Datum: middle of the mast channel's lower end; x forward, z up.

- Carries a lift mast's channel down to the chassis.
- The channel is 180 mm wide; its two 22 mm flanges end at z = 0. They point inward above the chassis arm, and their tips reach 25 mm past its inner face.
- The foot is bolted to that face over a shim pack of nominally 2 mm.
- Three M20 bolts come from outside at x = -100, 0 and 100, z = -270. They reach 23 mm past the shims, and there is no room for nuts behind.
- Up to 55 kN downward.
- The chassis underside is at z = -330.
- The mast is not machined after welding.
- 300 a year.

With no room for nuts, the foot itself must hold the threads. A 25 mm S355 plate takes all 23 mm of bolt reach, 1.15 times the diameter. If the bolts carried everything in shear, 55 kN / (3 x 245 mm²) would be 75 MPa.

The top edge is as wide as the channel, 180 mm, so the plate stands under both flanges. It overlaps their ends by 23 mm: 55 kN on 2 x 22 x 23 mm is 54 MPa, before counting the welds around them.

Downward the plate widens to 260 mm to take in the outer bolts, and ends at z = -310, inside the chassis. It is cut from plate and tapped before welding. The shims then take up whatever the weldment is off.

The part in CadQuery (millimetres):

```python
"""Mast foot.

x and z count from the floor under the truck's load axle: the brief's datum lies at x = -730, z = 410.
y = 0 is the middle of the plate's thickness.
"""

import cadquery as cq

SILL_HIGH = 410
MAST_BOLTS = [(-830, 140), (-730, 140), (-630, 140)]
FOOT_T = 25
FOOT = [(-855, 100), (-595, 100), (-595, 180), (-640, SILL_HIGH), (-820, SILL_HIGH), (-855, 180)]
FOOT_RADIUS = 20  # the two bottom corners


def make_mast_foot():
    return (
        cq.Workplane("XZ")
        .polyline(FOOT)
        .close()
        .extrude(FOOT_T / 2, both=True)
        .edges("|Y")
        .edges("<Z")
        .fillet(FOOT_RADIUS)
        .copyWorkplane(cq.Workplane("XZ", origin=(0, -FOOT_T / 2, 0)))
        .pushPoints(MAST_BOLTS)
        .hole(20)
    )


result = make_mast_foot()
```
